Front light of a garden robot: one clear part before six LEDs, which also keeps water from their board. Datum: middle of the board's front face; x sideways, z up, distances forward.
- Board: 150 x 12 x 1.6 mm. LEDs at x ±11.7, ±35.1 and ±58.5. Holes for 2.2 screws at x ±23.4. Sealed plugs on its back; the back is to be covered with resin 3.4 mm deep.
- Housing: a slot with round ends, 154.3 x 10.3 mm if carried back to the datum, widening forward by 0.8 degrees a side. The wall it pierces reaches only about 4 mm back from the housing's face. The part goes in from behind.
- The housing's face is curved: about 18 mm forward at x 0, 14.5 at ±58, 10 at ±78. It leans back 0.5 mm for each mm of height. The light should follow it.
- Light is wanted ahead, not sideways.
- Sun, hose water, twigs. 30,000 a year.

The part is lens, window and potting box in one, which saves a gasket and a back cover. Polycarbonate is clear and takes a twig's blow. Plain grades yellow in the sun, so it must be a UV-stabilised one. It is moulded in a polished tool that opens fore and aft.

The front follows the housing's curve and lean. It runs 18 mm forward at the middle, 14.5 mm at x ±58 and 10 mm at ±78, so it lies flush and only the domes stand out; with 20 mm at the middle and 16 mm at ±58 it would stand 2 and 1.5 mm proud, an edge for twigs to catch. A solid block up to 20 mm thick would sink and cloud, so three hollows from behind leave a front wall of about 2.1 mm, or 2.4 mm measured straight forward. Each hollow holds two LEDs. The webs between them fall at x ±23.4, where they take the two board screws.

Before each LED stands a shallow dome, 1.5 mm high with a 7 mm radius, which gathers a little of the light forward. It catches only what leaves the LED within 14 to 17 degrees of straight ahead, some 6 to 8% of a plain LED's light; the rest would spread sideways. The board's designer is therefore asked for LEDs with lenses of their own and a beam of 30 degrees at most. The hollows take them up to 6 mm across and 9 mm high.

Behind, a tray 5.6 mm deep with 1.6 mm walls surrounds the board with 0.3 mm of play. Board and resin together need 5.0 mm, so the resin stays below the rim. It must not run past the board's ends, which lie at x ±75: outer hollows that reached x ±75.4 would leave it a gap of 0.4 mm into the room before the LEDs. These hollows therefore end at x ±73, so that the board covers their ends by 2 mm, or 1.7 mm with its play all to one side. That leaves end walls about 4 mm thick, less than the 4.8 mm of the webs. The body tapers by half a degree. Where it passes through the housing's wall it has 0.1 to 0.5 mm of play a side, so the joint is bonded with a glue that fills such a gap.

CAD program (build123d, mm):

```python
"""Headlight lens. Forward is -y, and the brief's datum lies at (0, -360, 0)."""

from math import asin, degrees, radians, tan
from build123d import *

CUT_OUT = Mode.SUBTRACT
PILOT = {2.2: 1.7, 2.9: 2.3, 3.5: 2.8, 4.2: 3.3, 4.8: 3.8, 6.3: 4.8}  # cored holes for thread-forming screws


def both(points):
    """The points of the left side and their mirror images."""
    return [(side * p[0], *p[1:]) for p in points for side in (1, -1)]


def whole(half):
    """An outline from its left half."""
    return [*half, *((-p[0], *p[1:]) for p in half[::-1] if p[0])]


def outline(points, radius=0, grow=0):
    """A flat face with round corners; a third number gives a corner its own radius."""
    with BuildSketch(mode=Mode.PRIVATE) as sketch:
        Polygon(*[p[:2] for p in points], align=None)
        for p in points:
            if r := p[2] if len(p) > 2 else radius:
                fillet(sketch.vertices().sort_by_distance((p[0], p[1], 0))[0], r)
        if grow:
            offset(amount=grow, kind=Kind.INTERSECTION)
    return sketch.face()


def oblong(x, y0, y1, radius=0):
    """A rectangle that reaches x to each side."""
    return outline(whole([(x, y0), (x, y1)]), radius)


def slab(face, root, tip, draft=0.5, plane=Plane.XY):
    """The face laid at the height root and drawn to the height tip, narrowing by the draft."""
    face = plane.offset(root) * (face if (face.normal_at().Z > 0) == (tip > root) else -face)
    way = plane.z_dir * (tip - root)
    return Solid.extrude_taper(face, way, draft) if draft else Solid.extrude(face, way)


def pin(d, root, tip, draft=0.6):
    """A round boss or cored hole, d across at its tip and wider toward its root."""
    way = Plane((0, 0, tip), z_dir=(0, 0, 1 if root > tip else -1), x_dir=(1, 0, 0))
    length = abs(root - tip)
    return Solid.make_cone(d / 2, d / 2 + length * tan(radians(draft)), length, way) if draft else Solid.make_cylinder(d / 2, length, way)


def solid(shape):
    return max(shape.solids(), key=lambda s: s.volume)


FRONT = Plane(origin=(0, 0, 0), x_dir=(1, 0, 0), z_dir=(0, -1, 0))  # sketches in (x, z), drawn toward the nose
LAMP_HALF = 77
LAMP_H = 10
LAMP_BACK_Y = -360
LAMP_X = [-58.5 + 23.4 * k for k in range(6)]
LAMP_SCREWS = both([(23.4, 0)])
LAMP_ARC, LAMP_LEAN = [(-78, -370), (-58, -374.5), (0, -378), (58, -374.5), (78, -370)], 0.5  # flush with the housing's face
DOME_R, DOME_H = 7, 1.5
LAMP_BOARD, TRAY_WALL, TRAY_DEPTH = (75, 6), 1.6, 5.6


def lamp_front(back):
    """All that lies behind the lens's face, which curves and leans like the housing's."""
    with BuildSketch(mode=Mode.PRIVATE) as plan:
        with BuildLine():
            Spline(*LAMP_ARC)
            Polyline(LAMP_ARC[-1], (78, -340), (-78, -340), LAMP_ARC[0])
        make_face()
    return Solid.extrude(Pos(0, back - 8 * LAMP_LEAN, -8) * plan.face(), Vector(0, 16 * LAMP_LEAN, 16))


def lamp_domes():
    """A shallow lens before each LED."""
    arc = Edge.make_spline([Vector(*p) for p in LAMP_ARC])
    places = [min((k / 400 for k in range(401)), key=lambda t: abs((arc @ t).X - x)) for x in LAMP_X]
    dome = Pos(0, 0, DOME_H - DOME_R) * Solid.make_sphere(DOME_R, angle1=degrees(asin(1 - (DOME_H + 0.4) / DOME_R)))
    return [Plane(arc @ t, z_dir=(arc % t).cross(Vector(0, LAMP_LEAN, 1))) * dome for t in places]


def tray_plan(grow=0.0):
    x, z = (half + 0.3 + grow for half in LAMP_BOARD)
    return oblong(x, -z, z, 2 + grow)


with BuildPart() as part:
    add(slab(oblong(LAMP_HALF + 0.15, -LAMP_H / 2 - 0.15, LAMP_H / 2 + 0.15, LAMP_H / 2 - 0.4), -LAMP_BACK_Y, 390, 0.5, FRONT))
    add(lamp_front(0), mode=Mode.INTERSECT)
    add(lamp_domes())
    # a tray round the board holds the resin that pots it
    add(slab(tray_plan(TRAY_WALL), TRAY_WALL - LAMP_BACK_Y, -LAMP_BACK_Y - TRAY_DEPTH, 1, FRONT))
    add(slab(tray_plan(0.1), -LAMP_BACK_Y - TRAY_DEPTH, -LAMP_BACK_Y, 1, FRONT), mode=CUT_OUT)
    # the board covers the ends of the hollows by 2 mm, so that no resin runs in
    for x0, x1 in ((2 - LAMP_BOARD[0], -25.8), (-21, 21), (25.8, LAMP_BOARD[0] - 2)):
        room = slab(outline([(x0, -3.4), (x1, -3.4), (x1, 3.4), (x0, 3.4)], 2.4), -LAMP_BACK_Y - 1, 390, 0.5, FRONT)
        add(solid(room & lamp_front(2.4)), mode=CUT_OUT)
    for x, z in LAMP_SCREWS:
        add(FRONT * Pos(x, z) * pin(PILOT[2.2], -LAMP_BACK_Y - 1, -LAMP_BACK_Y + 14), mode=CUT_OUT)

result = part.part
```
